Four mains devices are screwed to one earthed heat sink, and something must carry their heat across while keeping their leads away from it electrically. Datum: x along the sink, z up from its foot.

The sink's flat face ends at x = 171.5; a fin stands out above z = 24. Three devices, 10.2 wide, sit at x = 119, 131 and 143, from z = 3.5 to 19.4. They lose 8, 1.5 and 5 W. A bridge 22 wide sits at x = 160.5, from z = 1.4, and loses 5 W. All four are fully moulded, with no bare metal at the back or round the screw, and have M3 screws at z = 16.1. Their leads leave the lower edge 2.5 mm in front of the sink and run down. Creepage from lead to sink must be 6 mm for the three, 2.5 mm for the bridge.

A heat sensor at x = 88 to 94 must touch bare metal. 20,000 sets a year.

Without insulation the leads are only 2.5 mm from the sink. One sheet behind all four devices, running down to the sink's foot, lengthens the path: 2.5 mm across the package and 3.5 mm down the sheet make 6 mm. The bridge gets 2.5 + 1.4 = 3.9 mm.

I choose filled silicone, 0.25 mm thick, cut on a steel-rule die. At 3 W/mK under a package of 10.2 × 15.9 mm it adds 0.5 K/W, so about 4 K at the 8 W device.

The sheet runs from x = 111 to the sink's end and up to z = 20.5. That is 2.9 mm beyond the first device and 1.1 mm above the tops, and it leaves the sensor on bare metal. Four 3.2 mm holes let the screws through and hold the sheet in place during assembly.

CAD program (CadQuery, mm):

```python
"""Thermal pad. In the product's x, and in height over the foot of the mains sink."""

import cadquery as cq

H = 41
T = 1
CORNER = 1
STANDOFF = 5
RECESS_DEEP = 2
PCB = 1.6
BOARD_HOLE = 3.2
DECK = STANDOFF + PCB
SINK_H = H - T - RECESS_DEEP - DECK
FIN = 1.6
FIN_PITCH = 5.8
DEVICE_Z = SINK_H - FIN / 2 - 2.5 * FIN_PITCH
SINKS = {  # side, ends, lift off the board; x of the cover's screws, of the board's screws and of the devices
    "low": dict(side=1, ends=(17, 77), lift=0, top=(37, 60), foot=(22, 64), devices={"D10": 70, "D14": 56, "D11": 42}),
    "twelve": dict(side=-1, ends=(17, 77), lift=0, top=(54,), foot=(22, 64), devices={"D12": 70, "D15": 28, "D17": 42, "RT4": 56}),
    "mains": dict(side=1, ends=(88, 171.5), lift=RECESS_DEEP, top=(93,), foot=(93, 150), devices={"Q2": 119, "D2": 131, "Q1": 143, "D1": 160.5, "RT3": 91}),
}
PAD, PAD_X, PAD_H = 0.25, 111, 20.5  # insulates the mains devices: their leads creep 6 to the earthed sink, the bridge's (D1) 3.9
PADDED = ("Q2", "D2", "Q1", "D1")

sink = SINKS["mains"]
pad = (
    cq.Workplane("XY", origin=(PAD_X, 0, 0))
    .box(sink["ends"][1] - PAD_X, PAD_H, PAD, centered=False)
    .edges("|Z")
    .fillet(CORNER)
    .faces(">Z")
    .workplane(origin=(0, 0, 0))
    .pushPoints([(sink["devices"][ref], DEVICE_Z) for ref in PADDED])
    .hole(BOARD_HOLE)
)

result = pad
```
